A driverless truck has a contact bumper round three sides of its body. Your part is the horizontal top that ties the bumper's upright rail to the truck.

Datum: truck centre x = 0, the body's rear face y = 0, forward positive, mm. The body is 810 wide with rear corners of 57 radius. The rail's outer faces are at x = ±500 and y = -100, with 30 mm corner radii. It is 6.35 thick and 44.45 deep, stands directly below your part and runs forward to y = 495.

The body offers M8 threads in brackets, each 60 wide, at (±440, 390), (±440, 100) and (±200, -35). A rubber edge outside the rail begins 11 mm below your underside and is 35 high.

If the truck keeps pushing against a wall, the bumper takes 2.6 kN. People will also stand on it. It must come off as one unit with the rail. One per truck, 150 a year, indoors.

The pushing force runs parallel to this part, and in that direction even thin plate is stiff, so a flat U does the job: S235, 4.76 thick, laser-cut. The force acts at the middle of the rubber edge, 31 mm below the plate's middle, so it also bends the plate with 2.6 kN x 31 mm = 81 N m. If the plate alone carried that at the two rear brackets, over 120 mm of width, it would see 179 MPa, and S235 yields at 235. The rail welded beneath it adds the depth that someone's weight needs.

The outside runs 6 mm beyond the rail, at x = ±506 and y = -106, with 36 mm corners. That leaves a ledge for a fillet weld on the rail's outer side, above the rubber edge.

The inside follows the body with a 1.5 mm gap, which widens to 2.1 at the corners, so the bumper slides on from behind without scraping the paint and leaves no slot for a shoe to catch in. The arms end at y = 505, 10 beyond the rail, with their outer corners rounded to 10.

Six 9 mm holes take the M8 screws from above, where a fitter can reach them. Two are at the rear and two along each side, so a blow at a corner has screws on both sides of it. Plate and rail are coated together after welding.

The part in FreeCAD (millimetres):

```python
"""Bumper plate. Here the body's rear face is at y = -930, and the plate's underside at z = 0."""

import math
import FreeCAD as App
import Part
from FreeCAD import Vector

T5 = 4.76
T6 = 6.35
CLEAR = {3: 3.4, 4: 4.5, 5: 5.5, 6: 6.6, 8: 9, 10: 11, 12: 13.5, 16: 17.5, 20: 22}  # clearance holes
SIDES = (-1, 1)
HALF = 405
REAR_Y = -930
SKIRT_R = 51
BUMPER_HALF = 530
BUMPER_Y = (-1060, -435)
BUMPER_R = 60
EDGE_W = 30
BUMPER_SCREWS = [(s * (HALF + 35), y) for s in SIDES for y in (-540, -830)] + [(s * 200, REAR_Y - 35) for s in SIDES]


def outline(corners):
    """The face within corners (u, v) or (u, v, radius)."""
    spans = []
    for before, here, after in zip([corners[-1], *corners], corners, [*corners[1:], corners[0]]):
        p, r = Vector(here[0], here[1], 0), here[2] if len(here) > 2 else 0
        if not r:
            spans.append((p,))
            continue
        a = (Vector(before[0], before[1], 0) - p).normalize()
        b = (Vector(after[0], after[1], 0) - p).normalize()
        half = a.getAngle(b) / 2
        spans.append((p + a * (r / math.tan(half)), p + (a + b).normalize() * (r / math.sin(half) - r), p + b * (r / math.tan(half))))
    edges = []
    for span, after in zip(spans, [*spans[1:], spans[0]]):
        if len(span) > 1:
            edges.append(Part.Arc(*span).toShape())
        if (span[-1] - after[0]).Length > 1e-6:
            edges.append(Part.LineSegment(span[-1], after[0]).toShape())
    return Part.Face(Part.Wire(edges))


def mirrored(half):
    """The corners of a symmetric outline, from those of its +u half."""
    return [*half, *((-c[0], *c[1:]) for c in reversed(half) if c[0])]


def plate(corners, t):
    return outline(corners).extrude(Vector(0, 0, t))


def rods(places, d, span):
    """Upright cylinders at places (u, v), over span in z."""
    return [Part.makeCylinder(d / 2, span[1] - span[0], Vector(u, v, span[0])) for u, v in places]


def make_bumper_plate():
    x, y, front = BUMPER_HALF - EDGE_W + 6, BUMPER_Y[0] + EDGE_W - 6, BUMPER_Y[1] + 10
    top = plate(mirrored([(x, y, BUMPER_R - EDGE_W + 6), (x, front, 10), (HALF + 1.5, front), (HALF + 1.5, REAR_Y - 1.5, SKIRT_R + T6)]), T5)
    return top.cut(rods(BUMPER_SCREWS, CLEAR[8], (-1, T5 + 1)))


result = make_bumper_plate()
Part.show(result)
```
